Close a toy's gearbox from above. Datum: the gear pin's axis at the joint; y runs back to the motor, z up.

- Box below: rim 17.6 wide, round at the pin (radius 8.8), 23.2 wide from y = 14.4 to 42.3. Screws 2.2 × 9.5 at x = ±15.6, y = 23.25.
- Motor: axis on the joint, y = 15.8 to 40.9, 20.4 wide, flat top at z = 7.7, terminals behind. Its 5.25 pinion reaches forward to y = 3.2. Stall torque 3.5 mN·m.
- Pin: 2 across, top at z = 2.5, to be steadied. Its gear ends at z = −1.5 and must not climb.
- Switch: x = −25.8 to −20.8, y = −1 to 10.6, z = 4 to 8, terminals inward at mid height. The shell holds its front 1.6; you hold the rest against a 3 N push backward.
- Leads 1.3 across: three pass on the right, two on the left.
- The shell's inside is 9.6 ahead of the pin at the joint and leans back 45°.

100,000 a year.

One moulding can do all five jobs, so I make it in PA6, which is tough. A 1.4 mm plate covers the box and carries the screw lugs.

Over the motor rises a hood with a 1.3 mm wall. Its ceiling lies on the motor's flat at 7.7 mm, which holds the can down and stops it from turning. The back is open for the terminals, and the core draws out downward. A small tunnel in front clears the pinion.

A column with a 2.1 mm bore steadies the pin's top; its lower end stops 0.2 mm above the gear. That does not set the mesh: the motor's pinion lies over the gear's crown with 0.15 mm of root clearance, so a gear that climbs meets the pinion before the column. What keeps it down is the pinion's own thrust, which pushes the gear away from it, into the box. A wing on the right has a ledge under the switch, a low wall behind it that stays below the terminals, and an end stop for the push. Pairs of fins on the hood, 1.1 mm apart, grip the leads. The front edge is trimmed to the shell's slope.

CAD program (CadQuery, mm):

```python
"""Gearbox lid. It holds down the motor, steadies the gear pin, seats the switch and clips the leads.

It is drawn in its place in the toy: the brief's datum, the gear pin's axis at the joint, lies at x = 0, y = -31.75, z = 36.
"""

import cadquery as cq

DRAFT = 1  # degrees, on the hood and the pinion's tunnel
RIB_DRAFT = 0.6  # degrees, on the switch's ribs and the clips' fins
PLAY = 0.1  # a side, round the motor and at the switch's back and end
LEAD_IN = 0.4  # chamfers that guide the switch into its seat
CLEAR_D = 2.5
BODY_WALL = 2
BODY_BACK = 30
KNEE = (-45.7, 34.5)
HIP = (-26.5, 54)
BREAST = (-25.3, 85.3)
THROAT = (-12.9, 100)
BODY_PROFILE = [(-48.4, 0), KNEE, HIP, BREAST, THROAT, (12.5, 100), (BODY_BACK, 88), (BODY_BACK, 0)]
MODULE = 0.5
SHIFT = 0.3  # of the pinions; the spur gear has as much the other way, so the centres are the standard ones
ADDENDUM = 0.95
MOTOR_TEETH = 8
PINION_TEETH = 10
SPUR_TEETH = 25
MOTOR_MESH = 0.15
RUN_BORE = 2.1
SWIVEL_Y = -23
COMPOUND_Y = SWIVEL_Y - MODULE * (PINION_TEETH + SPUR_TEETH) / 2
GEARBOX_WALL, GEAR_ROOM_R, GEARBOX_SCREW = 1.3, 7.5, (15.6, SWIVEL_Y + 14.5)
MOTOR_D = 20.4
MOTOR_FLATS = 15.4
MOTOR_L = 25.1
MOTOR_Y, MOTOR_Z = COMPOUND_Y + 15.8, 36
CLIP = (1.2, 4.5)
CLIP_GAP = 1.1
SWITCH_SIZE, SWITCH_AT = (11.6, 4, 5), (-20.8, -27, 42)
SWITCH_POCKET = 1.6  # the body holds this much of the switch's front end, and the gearbox lid the rest


def about(size, middle=0):
    """The two limits of a size that lies about a middle."""
    return middle - size / 2, middle + size / 2


def slab(z, u, v, height, draft=0):
    """A block that stands on the level z, between the limits u and v, and narrows upward by draft."""
    middle = ((u[0] + u[1]) / 2, (v[0] + v[1]) / 2, z)
    return cq.Workplane("XY", origin=middle).rect(u[1] - u[0], v[1] - v[0]).extrude(height, taper=draft)


def turned(points):
    """A body of revolution round the gear pin's axis, from (radius, height) points."""
    return (
        cq.Workplane("XZ", origin=(0, COMPOUND_Y, 0))
        .polyline(points)
        .close()
        .revolve(360, (0, 0, 0), (0, 1, 0))
    )


SWITCH_FACE = SWITCH_AT[0] - SWITCH_SIZE[2]
CROWN_Z = MOTOR_Z - MODULE * (MOTOR_TEETH / 2 + ADDENDUM + SHIFT) - MOTOR_MESH
COMPOUND_TOP = CROWN_Z + 1.3
PIN_TOP = MOTOR_Z + 2.5
EAR_T = 1.4  # the gearbox's lugs
MOTOR_BACK = MOTOR_Y + MOTOR_L
HOOD_CLIP = (5.5, MOTOR_BACK - 4, MOTOR_Z + MOTOR_FLATS / 2 + GEARBOX_WALL)


def gearbox_plate():
    """The gearbox's outline at its joint: round the crown gear, along the spur, and out to the motor."""
    r = GEAR_ROOM_R + GEARBOX_WALL
    gears = (
        cq.Workplane("XY", origin=(0, COMPOUND_Y, MOTOR_Z))
        .moveTo(-r, 20)
        .lineTo(-r, 0)
        .threePointArc((0, -r), (r, 0))
        .lineTo(r, 20)
        .close()
        .extrude(EAR_T)
    )
    around = 2 * (PLAY + GEARBOX_WALL)
    motor = slab(MOTOR_Z, about(MOTOR_D + around), about(MOTOR_L + around, MOTOR_Y + MOTOR_L / 2), EAR_T)
    return gears.union(motor)


def gearbox_lugs():
    """The two lugs for the screws, joined by a strip across the plate."""
    sx, sy = GEARBOX_SCREW
    return (
        cq.Workplane("XY", origin=(0, sy, MOTOR_Z))
        .slot2D(2 * sx + 6.4, 6.4)
        .pushPoints([(-sx, 0), (sx, 0)])
        .circle(CLEAR_D / 2)
        .extrude(EAR_T)
    )


def motor_hood(outward):
    """The lid's room for the motor and its pinion, or the outside of that room."""
    r, top = MOTOR_D / 2 + PLAY + outward, MOTOR_FLATS / 2 + outward
    hood = (
        slab(MOTOR_Z, about(2 * r), (MOTOR_Y - PLAY - outward, MOTOR_BACK + 3), top, DRAFT)
        .faces(">Z")
        .edges("|Y")
        .chamfer(2.6 + outward * 0.6)
    )
    tunnel = slab(
        MOTOR_Z, about(6.6 + 2 * outward), (COMPOUND_Y + 2.3 - outward, MOTOR_Y + 1), 3.3 + outward, DRAFT
    )
    return hood.union(tunnel)


switch_y = about(SWITCH_SIZE[0], SWITCH_AT[1])
back, wing, top = SWITCH_AT[0] + PLAY, SWITCH_FACE + 1, MOTOR_Z + EAR_T

lid = gearbox_plate().union(motor_hood(GEARBOX_WALL)).union(gearbox_lugs())
lid = lid.union(
    turned([
        (0, COMPOUND_TOP + 0.2),
        (2.1, COMPOUND_TOP + 0.2),
        (2.15, MOTOR_Z),
        (2.1, PIN_TOP + 1.3),
        (0, PIN_TOP + 1.3),
    ])
)

# a wing with the switch's seat, back and end stop
reach = switch_y[0] + SWITCH_POCKET + 0.4, switch_y[1] + 1.4
lid = lid.union(slab(MOTOR_Z, (wing, -GEAR_ROOM_R), reach, EAR_T).edges("|Z").fillet(0.5))
seat = (
    slab(top, (wing + 0.5, wing + 1.7), reach, SWITCH_AT[2] - SWITCH_SIZE[1] / 2 - 0.05 - top, RIB_DRAFT)
    .faces(">Z")
    .edges("<Y")
    .chamfer(2 * LEAD_IN)
)
stop = (
    slab(top, (back, back + 1.3), reach, SWITCH_AT[2] - 0.9 - top, RIB_DRAFT)
    .faces("<X")
    .edges("<Y")
    .chamfer(LEAD_IN)
)
end = slab(top, (wing + 0.5, back + 0.5), (switch_y[1] + PLAY, reach[1]), SWITCH_AT[2] + 1 - top, RIB_DRAFT)
lid = lid.union(seat).union(stop).union(end)

# pairs of fins; leads are pressed in between them
for x in (-HOOD_CLIP[0], HOOD_CLIP[0]):
    for way in (1, -1):
        fin_x = about(CLIP[0], x + way * (CLIP_GAP + CLIP[0]) / 2)
        lid = lid.union(slab(HOOD_CLIP[2], fin_x, about(CLIP[1], HOOD_CLIP[1]), 4, RIB_DRAFT))

# the body's side view, drawn out across it
body_room = (
    cq.Workplane("YZ")
    .polyline(BODY_PROFILE)
    .close()
    .offset2D(-(BODY_WALL + 0.3))
    .extrude(40, both=True)
)
lid = lid.intersect(body_room)

lid = lid.cut(motor_hood(0))
lid = lid.cut(slab(MOTOR_Z, about(30), (MOTOR_BACK - 0.3, 20), 12))
lid = lid.cut(
    turned([
        (0, COMPOUND_TOP + 0.2),
        (1.3, COMPOUND_TOP + 0.2),
        (RUN_BORE / 2, COMPOUND_TOP + 0.6),
        (RUN_BORE / 2, PIN_TOP + 0.1),
        (0, PIN_TOP + 0.1),
    ])
)

result = lid
```
